- One robot wrist has two of these, left and right. Together they hang the tool on the wrist shaft and keep it level through a rod pinned above. 2,000 a year.
- Datum: wrist axis; x to the rear, y up.
- Ball bearing on the axis: 12 mm outside, its body 2.7 mm wide, flange on the outer side.
- Rod pin: 6 mm, at (-7.6, 39.3).
- Tool block below: from y = -12 to -6. In its side, M3 threads at x = ±5 and 3 mm dowels at x = ±10, all at y = -9.
- Sideways, the space runs from the block's face to the bearing's flange, 3.2 mm.
- In front, the block widens across this part's plane from x = -15.5 forward; the 2.2 mm radius in that corner reaches back to x = -13.3.
- Load: up to 210 N at the pin if the tool is pressed on the work until the motors stall; about 11 N in normal lifting.

The part is a short lever between three connections, and 3.2 mm of side room leads straight to 3 mm plate. At the pin, the lead-ins leave 2.4 mm of the thickness to bear: 210 N on 6 × 2.4 mm is 15 MPa, so 6061 is ample.

The outline is drawn tight round the holes: 8 mm radius at the pin, about 7 mm of metal beside the bearing, and a straight foot down to the block's underside.

Two M3 screws clamp the foot. Two dowels, 20 mm apart, take the turning load, so that a knock can't shift the tool out of level. Their holes are 3.03 mm, a slide on pins fixed in the block.

All seats have a lead-in chamfer on both faces. With that the same piece fits left and right, and one drawing covers all 2,000. The blank is laser-cut, the holes are finished on the mill, and the seat of 12.02 mm leaves room for retaining compound.

The model, in OpenSCAD:

```openscad
// Wrist cheek.

$fn = 96;

function polar(radius, angle) = [radius * cos(angle), radius * sin(angle)];

FRONT_PIVOT = polar(40, 101);  // the levelling rod's pin, from the wrist axis
O = [0, 0];
THIN = 3;
THICK = 6;
LEAD = 0.3;  // lead-in chamfer
DOWEL = 3;  // a dowel is pressed into one piece and slides into the other
DOWEL_PLAY = 0.03;
BOND = 0.02;  // play in a ball bearing's seat, filled with retaining compound
CLEAR_3 = 3.4;
ROD_BEARING = [6, 15, 5, 0, 0];  // 696ZZ
PIVOT_BEARING = [8, 12, 3.5, 13.6, 0.8];  // MF128ZZ
PIVOT_SEAT = PIVOT_BEARING[1] + BOND;
PIN_D = ROD_BEARING[0];
BLOCK_Z = -12;  // the block passes 1.2 under the sleeve on the wrist shaft
BLOCK_X = [-46, 13];
WRIST_CHEEK_X = -13;
WRIST_TOP_R = 8;
WRIST_SCREWS = [for (way = [-1, 1]) [way * 5, BLOCK_Z + THICK / 2]];
WRIST_DOWELS = [for (way = [-1, 1]) [way * 10, BLOCK_Z + THICK / 2]];
eps = 0.01;

// A through hole.
module hole(d) {
    translate([0, 0, -eps])
        cylinder(d = d, h = THIN + 2 * eps);
}

// A reamed or bored hole with its lead-in on both faces.
module seat(d) {
    hole(d);
    translate([0, 0, THIN - LEAD])
        cylinder(r1 = d / 2, r2 = d / 2 + LEAD + eps, h = LEAD + eps);
    translate([0, 0, -eps])
        cylinder(r1 = d / 2 + LEAD + eps, r2 = d / 2, h = LEAD + eps);
}

// The outline drawn tight round discs [x, y, radius].
module web(discs) {
    hull()
        for (disc = discs)
            translate([disc[0], disc[1]])
                circle(r = disc[2]);
}

difference() {
    linear_extrude(THIN)
        web([
            [WRIST_CHEEK_X + 1, BLOCK_Z + 1, 1],
            [BLOCK_X[1] - 2, BLOCK_Z + 2, 2],
            [BLOCK_X[1] - 8, 0, 8],
            [FRONT_PIVOT[0], FRONT_PIVOT[1], WRIST_TOP_R]
        ]);

    translate(O) seat(PIVOT_SEAT);
    translate(FRONT_PIVOT) seat(PIN_D);
    for (p = WRIST_DOWELS)
        translate(p) seat(DOWEL + DOWEL_PLAY);
    for (p = WRIST_SCREWS)
        translate(p) hole(CLEAR_3);
}
```
